Under a small boat, a camera on a yoke turns inside a clear dome and sweeps a circle of 67 mm; a dry housing must join the dome to the hull and carry the pan servo above it. From the underside of the flat keel pad, the hull offers an 89 mm hole and six M4 threads on a 110 mm circle; the servo, 50 mm across, seats 44 mm up with three M3 threads on a 34 mm circle, an O-ring of 41 mm bore in its face and a 20 mm output that hangs 8 mm below that seat, while the dome has a flange 100 mm across and 4 mm thick, which a ring clamps up on the same six screws. A bonding lead from the boat's zinc anodes ends on the dry side of the housing's aft wall, 32 mm up. Slams of 13 kPa push the dome up with about 100 N, sea water wets the outside, and 12 are built a year.

Everything here is round and must seal, so I turn it from 6061 and hard anodise it against sea water.

The body is 88 mm across, for the 89 mm hole, with a bore of 80 mm. That leaves the camera 6.5 mm of room all round and the wall 4 mm.

A flange 128 mm wide and 5 mm thick lies against the outside of the keel pad, so a slam presses it onto the hull rather than pulling at the screws. Bedding sealant between the two keeps the sea out of the 89 mm hole and the screw holes. Six clearance holes match the hull's threads. Between them and the bore, an O-ring groove in the lower face seals the dome's flange.

The roof is 4 mm thick, with a flat top on which the servo's O-ring seals. Its 22 mm hole passes the output. With the servo in place the roof is closed, so water from a broken dome stays in the well.

A plain wall would have no place to fasten the bonding lead, and the anodising would insulate it from the metal. So an M3 thread goes through the 4 mm of the aft wall, 32 mm up. I mask it and a spot 8 mm across around it from the anodising, which leaves bare metal under the lead's terminal. An M3 x 6 screw ends at most 2 mm inside the bore, where the camera has 6.5 mm of room, and thread locker on it keeps the well closed. It goes in from inside the hull once the well is in place, as the 89 mm hole leaves only 0.5 mm round the body.

The part in CadQuery (millimetres):

```python
"""Well."""

import cadquery as cq

CORD, CORD_SET, CORD_W = 2, 1.5, 2.8  # of the O-rings, free and squeezed, and the width of their grooves
WELL_D = 88
WELL_TOP = 44
WELL_FLANGE = 128
WELL_CIRCLE = 110

CLEARANCE = {3: 3.4, 4: 4.5, 5: 5.5, 6: 6.6, 8: 9}


def face_groove(seal):
    """For an O-ring in a face that looks down."""
    return (
        cq.Workplane("XY", origin=(0, 0, seal["z"]))
        .circle((seal["bore"] + CORD + CORD_W) / 2)
        .circle((seal["bore"] + CORD - CORD_W) / 2)
        .extrude(CORD_SET)
    )


WELL_FLANGE_T = 5
DOME_SEAL = dict(bore=88, z=-WELL_FLANGE_T)
WELL_ROOF = WELL_TOP - 4

# M3 for the bonding lead; masked from the anodising, 8 across
BONDING = cq.Workplane("YZ", origin=(-WELL_D / 2 - 1, 0, 32)).circle(3 / 2).extrude(5.5)

bore = WELL_D - 8
profile = [
    (bore / 2, -WELL_FLANGE_T),
    (WELL_FLANGE / 2, -WELL_FLANGE_T),
    (WELL_FLANGE / 2, 0),
    (WELL_D / 2, 0),
    (WELL_D / 2, WELL_TOP - 1),
    (WELL_D / 2 - 1, WELL_TOP),
    (22 / 2, WELL_TOP),
    (22 / 2, WELL_ROOF),
    (bore / 2, WELL_ROOF),
]

result = (
    cq.Workplane("XZ")
    .polyline(profile)
    .close()
    .revolve(360, (0, 0, 0), (0, 1, 0))
    .cut(face_groove(DOME_SEAL))
    .copyWorkplane(cq.Workplane("XY", origin=(0, 0, WELL_TOP)))
    .polarArray(WELL_CIRCLE / 2, 0, 360, 6)
    .hole(CLEARANCE[4])
    .polarArray(34 / 2, 0, 360, 3)
    .hole(CLEARANCE[3])
    .cut(BONDING)
)
```
